- Couples a robot's forearm tube to its wrist housing.
- Datum: the housing's front face, on the common axis; positive toward the tube.
- Housing socket: 64 mm bore, 12 deep. Eight M3 screws come in radially 4.5 mm below the face, the first at 22.5°, and reach 6.3 mm into this part. A 3 mm pin at 0°, 6 mm below the face, stands 2 mm into the bore, so that only one position fits.
- Tube: 76.2 mm outside, 2 mm wall, starting at +8. It is bonded over 25 mm with a 0.15 mm gap. A 4 mm pin crosses the joint at +20.5, at −90°.
- Two cables of 3.5 and 2.5 mm, with plugs, pass through.
- Load: 34 N m in any direction.
- Quantity: 50 yearly.

Two spigots on one axis with a collar between them make a turned part. 6061-T6 matches the load and bonds well after preparation.

The wrist spigot is 63.9 mm across and 11.5 long, so the collar bears before the nose touches the socket's floor. Its bore is 42 mm. That leaves an 11 mm wall, and the screws' pilot holes go 8 mm deep without breaking through. A twist of 34 N m puts about 34/(8 x 0.032) = 133 N on each M3 screw. In bending the screws farthest from the middle carry up to twice that, 266 N, or about 60 MPa over the core, which a steel screw bears easily.

The collar is 8 mm thick and 80 mm across, and stops the tube's end. The bonded spigot is 71.9 mm across and 25 long with a 3 mm wall. A cone joins its wide bore to the 42 mm one, so plugs pushed through do not catch on a step. A milled slot, open at the nose, takes the locating pin.

CAD program (OpenSCAD, mm):

```openscad
// Forearm end.

$fn = 192;

BREAK = 0.5;  // lead-in chamfers
THREAD = [0.5, 2.5];  // M3: pitch, core
BAND = 1;
CLOCK_PIN = [3, 8];
CLOCK_REACH = 2;
SLOT = 3.175;
FORE_TUBE = [76.2, 2];
TUBE_LAP = 25;
BOND = 0.15;
CROSS_PIN = [4, 8];
FORE_PIN_TURN = -90;
FORE_COLLAR = [80, 8];

port_d = 78;
band = 9;
socket = 64;
socket_deep = 12;
screw = 3;
screws = 8;  // round a socket
radial_long = 12;
spigot_long = socket_deep - 0.5;
radial_r = port_d / 2 - BAND - 0.3;

END_BORE = 42;
collar = FORE_COLLAR[0];
thick = FORE_COLLAR[1];
lap = FORE_TUBE[0] / 2 - FORE_TUBE[1] - BOND;
spigot = socket / 2 - 0.05;
top = thick + TUBE_LAP;

// Where the coupling screws of a socket sit, heads outward.
module radial(face)
    for (k = [0 : screws - 1])
        rotate([0, 0, 360 * (k + 0.5) / screws])
            translate([radial_r, 0, face - band / 2])
                rotate([0, 90, 0])
                    children();

module drill(d, depth)
    translate([0, 0, -depth])
        cylinder(d = d, h = depth);

// A blind thread for a screw that goes in so far; thread and pilot run on 1.6 and 3.3 pitches.
module tap(size, engaged) {
    drill(size, round(10 * (engaged + 1.6 * THREAD[0])) / 10);
    drill(THREAD[1], round(10 * (engaged + 3.3 * THREAD[0])) / 10);
}

function rz(p) = [p[0], p[1]];

function toward(here, other, far) =
    here + (other - here) * far / norm(other - here);

// Corners [r, z] or [r, z, chamfer] of a turned section, with the chamfers cut.
function outline(points) =
    let (n = len(points))
    [for (i = [0 : n - 1])
        let (here = points[i],
             before = points[(i + n - 1) % n],
             after = points[(i + 1) % n])
        each len(here) == 2
            ? [here]
            : [for (other = [before, after]) toward(rz(here), rz(other), here[2])]];

// Revolves a section about z.
module turn(points)
    rotate_extrude()
        polygon(outline(points));

function clock_slot_top(face) = face - socket_deep / 2 + CLOCK_PIN[0] / 2 + 0.5;

// The threads for the coupling screws, and the slot for the socket's pin.
module cut_spigot(face) {
    gap = radial_r - socket / 2;
    radial(face)
        translate([0, 0, -gap])
            tap(screw, radial_long - gap);
    translate([socket / 2, 0, clock_slot_top(face) - spigot_long])
        linear_extrude(spigot_long)
            hull()
                for (x = [-CLOCK_REACH, CLOCK_REACH])
                    translate([x, 0])
                        circle(d = SLOT);
}

// Where a pin goes through a link's tube into the bonded end: it clocks the end, and backs up the bond.
module cross_pin(tube, turned, z)
    rotate([0, 0, turned])
        translate([tube[0] / 2, 0, z])
            rotate([0, 90, 0])
                children();

difference() {
    turn([
        [END_BORE / 2, -spigot_long, BREAK],
        [spigot, -spigot_long, 0.8],
        [spigot, 0],
        [collar / 2, 0, BREAK],
        [collar / 2, thick, 1.5],
        [lap, thick],
        [lap, top, 1],
        [lap - 3, top, BREAK],
        [lap - 3, thick],
        [END_BORE / 2, 2]
    ]);
    cut_spigot(0);
    cross_pin(FORE_TUBE, FORE_PIN_TURN, FORE_COLLAR[1] + TUBE_LAP / 2)
        drill(CROSS_PIN[0], CROSS_PIN[1] + 1);
}
```
